Metal dust settles on the oily rails of a robot track, and must be kept from the rollers at each of the carriage's four corners (240 parts a year). The rail is 25 mm thick, and rollers run on its top, inner edge and underside, over the first 25 mm from that edge. Take the rail's upper inner corner as the datum, x outward over the rail and z up. The carriage offers a flat steel face across the rail's direction, above z = 6 and also inboard of x = -5, with M6 threads at x = -4 and x = 25, both at z = 20. The beam under the rail begins at x = 40. Speed is 1 m/s.

All three running faces need wiping, so the part is a C that closes round the rail's edge. NBR stands the oil. It is cut by laser from 6 mm sheet, which needs no mould for a flat shape of 51 x 74 mm.

The notch is 24.6 mm high for the 25 mm rail, and its end lies at x = 0.2, where the rail's edge is at 0. Each lip therefore presses by 0.2 mm: enough to touch, little enough not to drag or roll under. The notch covers the rail from its edge to x = 36. That is past the rollers' 25 mm track and still 4 mm short of the beam.

Two 6.6 mm holes match the threads. They leave the wiper 0.3 mm of play each way, more than its 0.2 mm of grip, so it is pushed outward until the notch's end presses on the rail's edge, and held there while the screws are tightened. The upper part lies against the steel face, while the lower lip hangs free below the rail, 17 mm deep so that it keeps its shape. The four outer corners are rounded by 4 mm.

The part in OpenSCAD (millimetres):

```openscad
// Rail wiper, drawn in the bed's coordinates: x outward across the bed, y up, the sheet's thickness along z.
// The brief's datum, the rail's upper inner corner, lies at x = 420, y = 340.

$fn = 96;

CLEAR = 6.6;  // M6
BED_BOTTOM = 52;
BEAM = [140, 250, 10];  // box sections: width, height, wall
BEAM_TOP = BED_BOTTOM + BEAM[1];
RAIL_T = 25;
RAIL_EDGE = 420;
RAIL_SEAT = [1000, 120, 13];
RAIL_UNDER = BEAM_TOP + RAIL_SEAT[2];
RAIL_TOP = RAIL_UNDER + RAIL_T;
WIPER_T = 6;
WIPER_GRIP = 0.2;
WIPER = [405, 456, 298, 372];  // x from, to; y from, to
WIPER_SCREWS = [[416, 360], [445, 360]];
CORNER_R = 4;
eps = 0.01;

module rounded_rectangle(x0, x1, y0, y1, r) {
    translate([x0 + r, y0 + r])
        offset(r = r)
            square([x1 - x0 - 2 * r, y1 - y0 - 2 * r]);
}

// It closes round the three faces that the rollers run on.
module wiper_face() {
    edge = RAIL_EDGE + WIPER_GRIP;
    low = RAIL_UNDER + WIPER_GRIP;
    high = RAIL_TOP - WIPER_GRIP;

    difference() {
        rounded_rectangle(WIPER[0], WIPER[1], WIPER[2], WIPER[3], CORNER_R);
        translate([edge, low])
            square([WIPER[1] - edge + eps, high - low]);
        for (p = WIPER_SCREWS)
            translate(p)
                circle(d = CLEAR);
    }
}

linear_extrude(height = WIPER_T)
    wiper_face();
```
